- Job: seal a shut butterfly disc from both sides, seal the stem where it passes through, and seal the valve against both pipe flanges.
- Datum: pipe axis crossing the stem axis, midway between the valve's faces.
- Body: a land of radius 83, 46 mm wide, with a recess on each side out to radius 96. The body's metal faces are at ±28 mm, where the pipe flanges come to rest.
- Disc: 151.8 mm across, with an edge rounded to a 2.5 mm radius. The ends of its stem boss are flat, 29 mm across, at ±72.5 mm, and turn through 90°.
- Stem: 19.95 mm above the disc, 16.95 mm below.
- Water at 16 bar, up to 100 °C; frost to -10 °C.
- It must come out for replacement by hand.
- 5,000 a year.

EPDM stands hot water and frost, and compression moulding gives the channel section in one piece. Slides form the channel and the stem holes. The mould halves meet beside the sealing band, so no flash lies where the disc seals.

A 150 mm bore leaves 8 mm of rubber on the land. The disc then squeezes it 0.9 mm, or 11%. The bore slopes outwards at both mouths, and the disc's edge swings in on an arc, so it rides up gradually.

The side flanges are 6 mm thick in recesses 5 mm deep. They stand 1 mm proud, and two low ribs on each face seal first.

At the stem, flat pads lie 71.3 mm from the axis, so the boss ends press in 1.2 mm. The pads are round, of 17 mm radius, and cover the boss at every angle. The holes are 19.2 and 16.2 mm, smaller than the stem, and grip it.

The U-shaped section hooks over the land without glue, so it can be folded out.

CAD program (build123d, mm):

```python
"""Liner."""

from build123d import *

FACE_TO_FACE = 56  # EN 558 series 20
BORE_R, LINER_SEAT = 83, 23  # the land that the liner straddles
LINER_R, LINER_MOUTH, LINER_LAND, LINER_RIM, LINER_FACE = 75, 81, 15, 96, FACE_TO_FACE / 2 + 1
BEADS, BEAD_R, BEAD_H = (86.5, 91.5), 1.5, 0.3  # sealing ribs on the liner's faces
HUB_SQUEEZE = 1.2
HUB_FLAT = 72.5
HUB_PAD_R = 17
STEM_D = 20
FOOT_D = 17
UP = (Align.CENTER, Align.CENTER, Align.MIN)
DOWN = (Align.CENTER, Align.CENTER, Align.MAX)


def liner_blank():
    """The liner without its stem holes. Its faces stand proud of the body as the flange gaskets."""
    with BuildPart() as passage:
        with BuildSketch(Plane.XZ):  # flats bear on the ends of the disc's boss
            Circle(LINER_R)
            Rectangle(2 * LINER_RIM, 2 * (HUB_FLAT - HUB_SQUEEZE), mode=Mode.INTERSECT)
        extrude(amount=LINER_FACE, both=True)
    slope = (LINER_FACE - LINER_LAND) / (LINER_MOUTH - LINER_R)
    half = [(LINER_R - 3, LINER_LAND - 3 * slope), (LINER_MOUTH, LINER_FACE), (LINER_RIM, LINER_FACE), (LINER_RIM, LINER_SEAT), (BORE_R, LINER_SEAT)]
    with BuildPart() as liner:
        with BuildSketch() as section:
            Polygon(*[(r, -y) for r, y in half], *half[::-1], align=None)
            fillet([v for v in section.vertices() if abs(v.X - LINER_MOUTH) < 0.1], 3)
            fillet([v for v in section.vertices().group_by(Axis.X)[-1] if abs(v.Y) > LINER_SEAT + 1], 0.8)
            with Locations(*[(r, side * (LINER_FACE + BEAD_H - BEAD_R)) for r in BEADS for side in (-1, 1)]):
                Circle(BEAD_R)
        revolve(axis=Axis.Y)
        add(passage.part, mode=Mode.SUBTRACT)
        with Locations(Plane.XY, Plane.YX), Locations((0, 0, HUB_FLAT - HUB_SQUEEZE)):  # full pads round the stem holes: the first stem seal
            Cone(HUB_PAD_R, HUB_PAD_R + 6, 7.5, align=UP)
    return liner.part


with BuildPart() as liner:
    add(liner_blank())
    Cylinder(STEM_D / 2 - 0.4, LINER_RIM, align=UP, mode=Mode.SUBTRACT)  # both holes grip the stem
    Cylinder(FOOT_D / 2 - 0.4, LINER_RIM, align=DOWN, mode=Mode.SUBTRACT)

result = liner.part
```
